Please design the outer ring of a parts washer's turntable. It ties the ends of eight radial spokes together and is also the track by which the table is driven. Heights count down from the table's top, radii from its axis.

The spokes are flat bars on edge, 40 mm deep and 6 mm thick, with their upper edges at the top; I will cut them to meet your inner face. A rubber wheel, 160 mm across, runs on the outside at 762 mm diameter. Its tread reaches from 5 to 45 mm down, and a spring presses it on with 800 N. The table turns at 1.5 rpm. A badly landed load can put 1112 N on the ring between two spokes. Spray nozzles stand below, so stay within 110 mm of the top. Everything is soaked in alkaline detergent with rust inhibitor at 60 to 80 °C. Quantity: 150 a year.

Two loads act on this ring between spokes: the wheel pushes inward and a part may press down. The wheel decides the thickness, because it bends the strip the weak way.

The spokes stand 297 mm apart along the ring. As a beam held at both ends, a 50 × 6 mm strip sees 800 × 297 / 8 / 300 = 99 MPa. At 4 mm it would be 223 MPa, close to the yield of S235. The downward load meets the strip on edge: 1112 × 297 / 4 / 2500 = 33 MPa.

The height of 50 mm carries the whole 40 mm tread with 5 mm to spare at each edge, and the top lies flush with the spokes.

A laser-cut strip 8 mm thick is rolled to 766 mm outside and butt-welded, which wastes far less plate than cutting a ring. The track is turned to 762 mm once the spokes are welded in, since welding pulls the ring out of round. That takes about 2 mm off the strip and leaves the 6 mm that the wheel needs. The steel stays bare: the detergent's inhibitor protects it, and the tyre would rub paint off.

The part in FreeCAD (millimetres):

```python
"""Table rim. Its lower edge lies on z = 0, and the table's top at z = 50."""

import FreeCAD as App
import Part
from FreeCAD import Vector

TABLE_D = 762
RIM = (50, 6)

outside = TABLE_D
bore = TABLE_D - 2 * RIM[1]
length = RIM[0]

piece = Part.makeCylinder(outside / 2, length)
piece = piece.cut(Part.makeCylinder(bore / 2, length))

result = piece
Part.show(result)
```
